- Joins a ball nut to a hollow push rod in a 38 mm tube: 4 kN either way, 3.7 N m of twist.
- Datum: axis and rear face, which lands on a bumper; z forward, mm.
- Ball nut: 28 × 31, flush with the datum, then a 15/16-16 nose 12.7 long. Its grease groove spans z = 17.5 to 27.5. The 16 mm screw passes right through.
- Rod: seats at z = 55; counterbore 24.5 × 4, then M24 × 1.5 to 16 deep. It must breathe.
- Two opposed keys, 10 × 22 × 7.3 with round ends, tops at radius 22.3, each with one M4 screw. They slide in 10 mm slots starting at radius 20.
- Split guide ring, 35 bore, 7.8 wide.
- Magnet 8 × 3 at z = 15.5, 30° from one key.
- M6 grease fitting, 3 high, behind that key at z = 21; the opposite slot needs grease too.
- 300 a year.

Everything that moves hangs on this piece, and it has to hold the nut within its own length. I turn it from 7075-T6, whose threads suit the load, then mill the side features.

The nut lies in a 28.05 mm skirt and screws in ahead of it; an M4 set screw locks it. A 10 mm web follows, then the M24 × 1.5 stud with a 24.45 mm pilot that centres the rod. The weakest section is the stud's run-out groove, 21.8 outside and 17.5 inside: 4,000 N / 133 mm² = 30 MPa from the thrust.

The key pockets reach forward over the web, because only there is the metal deep enough for the M4 screws. The body is 37 mm, so the guide ring touches the tube and the aluminium does not.

The fitting's thread opens into the nut's grease groove, and a 1.5 mm bleed on the other side feeds the opposite slot. A 2.5 mm hole through the web lets the rod breathe.

CAD program (build123d, mm):

```python
"""Piston. The ball nut lies flush in its skirt. It is held by its key seats while nut and rod are drawn up."""

from collections import namedtuple
from build123d import *

Thread = namedtuple("Thread", "d pitch drill")
M4 = Thread(4, 0.7, 3.3)
M6 = Thread(6, 1, 5)
NUT_THREAD = Thread(23.8, 25.4 / 16, 22.2)  # 15/16-16 UN
ROD_THREAD = Thread(24, 1.5, 22.5)  # in both ends of the rod
LEAD_IN = 0.5
SLIP = 0.05
RELIEF_W = 3  # run-out groove of the turned threads
KEYWAY_W = 10
KEY_L = 22
KEY_H = 7.3
KEY_SEAT_X = 15
KEY_LAND = 1.5
KEY_SCREW_AHEAD = 6
NUT_D = 28
NUT_L = 31
PISTON_D, NUT_SEAT_L, WEB_L, WEB_BORE = 37, 14, 10, 17.5  # the nut's seat is thread and run-out
WEB_REAR = NUT_L + NUT_SEAT_L
PISTON_L = WEB_REAR + WEB_L
STUD_L, STUD_PILOT_L = 16, 3  # the rod screws onto this
KEY_Z = PISTON_L - KEY_LAND - KEY_L / 2
RING_BORE = 35
RING_W = 8
RING_Z = 2
NUT_LOCK_Z, PISTON_VENT_D = 14, 2.5
MAGNET_BORE = 8.1
MAGNET_ANGLE = 30
MAGNET_Z = 15.5
MAGNET_SEAT_R = 15.2
FITTING_Z, FITTING_SEAT_R, FITTING_SEAT_D = 21, 17.8, 9
BLEED_Z, BLEED_D = 26.5, 1.5
ROD_PILOT_D = 24.5
BASE = (Align.CENTER, Align.CENTER, Align.MIN)
TOP = (Align.CENTER, Align.CENTER, Align.MAX)
FAR = Rot(0, 90, 0)
NEAR = Rot(0, -90, 0)
UP = Rot(-90, 0, 0)


def half_section(corners):
    """The half section of a round piece, from (diameter, z) corners."""
    with BuildSketch(Plane.XZ) as section:
        Polygon(*[(d / 2, z) for d, z in corners], align=None)
    return section.sketch


def relief_d(thread, inside=False):
    return round(thread.d + 0.4 if inside else thread.d - 1.5 * thread.pitch, 1)


def make_washer(d, bore, thickness):
    with BuildPart() as washer:
        Cylinder(d / 2, thickness, align=BASE)
        Hole(bore / 2)
    return washer.part


def threaded_shank(thread, length):
    """Corners of a male thread from its tip at z = 0 to the run-out at its shoulder."""
    return [(thread.d - 2, 0), (thread.d, 1), (thread.d, length - RELIEF_W), (relief_d(thread), length - RELIEF_W), (relief_d(thread), length)]


NUT_PILOT_D, STUD_PILOT_D = NUT_D + SLIP, ROD_PILOT_D - SLIP
STUD_END, STUD_PILOT_END = PISTON_L + STUD_L, PISTON_L + STUD_PILOT_L
PISTON_OUTSIDE = [(PISTON_D - 2 * LEAD_IN, 0), (PISTON_D, LEAD_IN), (PISTON_D, PISTON_L - LEAD_IN), (PISTON_D - 2 * LEAD_IN, PISTON_L),
                  (STUD_PILOT_D, PISTON_L), (STUD_PILOT_D, STUD_PILOT_END),
                  *[(d, STUD_END - z) for d, z in reversed(threaded_shank(ROD_THREAD, STUD_L - STUD_PILOT_L))]]
PISTON_INSIDE = [(WEB_BORE, STUD_END), (WEB_BORE, WEB_REAR),
                 (relief_d(NUT_THREAD, True), WEB_REAR), (relief_d(NUT_THREAD, True), WEB_REAR - RELIEF_W), (NUT_THREAD.d, WEB_REAR - RELIEF_W),
                 (NUT_THREAD.d, NUT_L), (NUT_PILOT_D, NUT_L), (NUT_PILOT_D, LEAD_IN), (NUT_PILOT_D + 2 * LEAD_IN, 0)]
MAGNET_SEAT = Rot(0, 0, MAGNET_ANGLE) * Pos(MAGNET_SEAT_R, 0, MAGNET_Z) * FAR
KEY_SEATS = [Rot(0, 0, turn) * Pos(KEY_SEAT_X, 0, KEY_Z) * FAR for turn in (0, 180)]
KEY_SCREW = Pos(-KEY_SCREW_AHEAD, 0)  # on the key: over the piston's web
FITTING_SEAT = Pos(FITTING_SEAT_R, 0, FITTING_Z) * FAR  # behind the far key: its head runs in that key's slot
PISTON_VENT_Z = WEB_REAR + WEB_L / 2

with BuildPart() as piston:
    revolve(half_section(PISTON_OUTSIDE + PISTON_INSIDE), Axis.Z)
    with Locations((0, 0, RING_Z)):
        add(make_washer(PISTON_D + 1, RING_BORE, RING_W), mode=Mode.SUBTRACT)
    with BuildSketch(*[Plane(place) for place in KEY_SEATS]):
        SlotOverall(KEY_L, KEYWAY_W)
    extrude(amount=KEY_H, mode=Mode.SUBTRACT)
    with Locations(*[place * KEY_SCREW for place in KEY_SEATS]):
        Cylinder(M4.d / 2, KEY_SEAT_X, align=TOP, mode=Mode.SUBTRACT)
    with Locations(FITTING_SEAT):
        Cylinder(FITTING_SEAT_D / 2, PISTON_D / 2, align=BASE, mode=Mode.SUBTRACT)
        Cylinder(M6.d / 2, FITTING_SEAT_R, align=TOP, mode=Mode.SUBTRACT)
    with Locations(Pos(0, 0, BLEED_Z) * NEAR):  # a share of the grease goes out to the slot opposite the fitting
        Cylinder(BLEED_D / 2, PISTON_D, align=BASE, mode=Mode.SUBTRACT)
    with Locations(MAGNET_SEAT):
        Cylinder(MAGNET_BORE / 2, PISTON_D / 2, align=BASE, mode=Mode.SUBTRACT)
    with Locations(Pos(0, 0, NUT_LOCK_Z) * UP):
        Cylinder(M4.d / 2, PISTON_D, align=BASE, mode=Mode.SUBTRACT)
    with Locations(Pos(0, 0, PISTON_VENT_Z) * UP):  # the hollow rod breathes here, and not through the nut
        Cylinder(PISTON_VENT_D / 2, PISTON_D, align=BASE, mode=Mode.SUBTRACT)

result = piston.part
```
